A gear reducer on a welding machine is cooled by a small fan on the end of its worm shaft. The fan is 98 mm in diameter and needs a cover that lets air in, keeps fingers out and sends the air back along the finned casing. The datum is the machined end face of the casing, which is 76 mm wide and reaches from 45 mm below the shaft's axis to 91 mm above it. A bearing cap, 92 mm across, and its bolt heads stand out 16 mm from this face, the fan's blades reach from 18 to 32 mm, and the shaft's end 33 mm. A 3 mm steel tab, welded to the outside of the cover at its rim and held on this face by two M6 bolts, carries the cover. The shaft turns at up to about 450 rpm. Spatter and knocks are normal here. Forty covers a year, so a press tool would never pay.

A round cup suits a round fan, and at forty a year it can be spun over a simple former from a flat disc. I use 1.5 mm DC01, which spins well and takes a knock.

The cup is 112 mm across and 38 mm deep. That leaves 5.5 mm round the fan and 3.5 mm before the shaft's end. The corner has an 8 mm inside radius, which the sheet follows without tearing.

The open rim stands against the casing's end face. That face is only 76 mm wide, so the cup overhangs it on both sides, and the air leaves there, straight along the fins. Some also leaves below, where the cup overhangs the face by 11 mm.

Air enters through 37 holes of 8 mm: one in the middle and rings of 6, 12 and 18. The rings are drilled after spinning. A fingertip does not pass an 8 mm hole. It could still enter a plain cup from behind, beside the casing, where the gap is up to 16.5 mm and narrows to 8.5 mm round the bearing cap. Behind a slot of 8 to 10 mm, ISO 13857 asks for 80 mm to the moving part, and the fan turns only 18 mm in. So a ring of 3 mm steel wire is welded inside the open rim: it leaves a slot of 5.5 mm round the cap, for which 10 mm is enough, and the blades turn 15 mm beyond the wire. The ring is 103 mm inside, so the cover still goes on over the fan. It takes about two fifths of the air's way out, which I accept to keep fingers off the blades.

CAD program (FreeCAD, mm):

```python
"""Fan cowl. Its inlet face lies on z = 0; no finger passes the grille."""

import math
import FreeCAD as App
import Part
from FreeCAD import Vector


def polar(radius, angle, centre=(0, 0)):
    return centre[0] + radius * math.cos(math.radians(angle)), centre[1] + radius * math.sin(math.radians(angle))


def circle_of(radius, count, start=0, centre=(0, 0)):
    return [polar(radius, start + 360 * k / count, centre) for k in range(count)]


COWL_D = 112
COWL_T = 1.5
COWL_L = 38
COWL_R = 8
RIM_WIRE = 3  # a ring inside the open rim, which keeps fingers from the fan
GRILLE_D = 8
GRILLE = [q for k in (1, 2, 3) for q in circle_of(12.5 * k, 6 * k)]


def line(a, b):
    return Part.LineSegment(Vector(a[0], 0, a[1]), Vector(b[0], 0, b[1])).toShape()


def arc(a, b, c):
    return Part.Arc(*[Vector(x, 0, z) for x, z in (a, b, c)]).toShape()


outer = COWL_D / 2
inner = outer - COWL_T
bend = COWL_R + COWL_T
corner = (outer - bend, bend)

wire_x = inner - RIM_WIRE / 2 + 0.05  # drawn 0.05 into the wall, for its weld
wire_z = COWL_L - RIM_WIRE / 2
weld = math.sqrt((RIM_WIRE / 2) ** 2 - (inner - wire_x) ** 2)  # half the weld's height

# Half section in the XZ plane, from the centre hole out and back along the inside
profile = Part.Wire([
    line((GRILLE_D / 2, 0), (corner[0], 0)),
    arc((corner[0], 0), polar(bend, -45, corner), (outer, corner[1])),
    line((outer, corner[1]), (outer, COWL_L)),
    line((outer, COWL_L), (inner, COWL_L)),
    line((inner, COWL_L), (inner, wire_z + weld)),
    arc((inner, wire_z + weld), (wire_x - RIM_WIRE / 2, wire_z), (inner, wire_z - weld)),
    line((inner, wire_z - weld), (inner, corner[1])),
    arc((inner, corner[1]), polar(COWL_R, -45, corner), (corner[0], COWL_T)),
    line((corner[0], COWL_T), (GRILLE_D / 2, COWL_T)),
    line((GRILLE_D / 2, COWL_T), (GRILLE_D / 2, 0)),
])
cowl = Part.Face(profile).revolve(Vector(0, 0, 0), Vector(0, 0, 1), 360)

holes = [Part.makeCylinder(GRILLE_D / 2, COWL_T + 2, Vector(x, y, -1)) for x, y in GRILLE]
cowl = cowl.cut(holes)

result = cowl
Part.show(result)
```
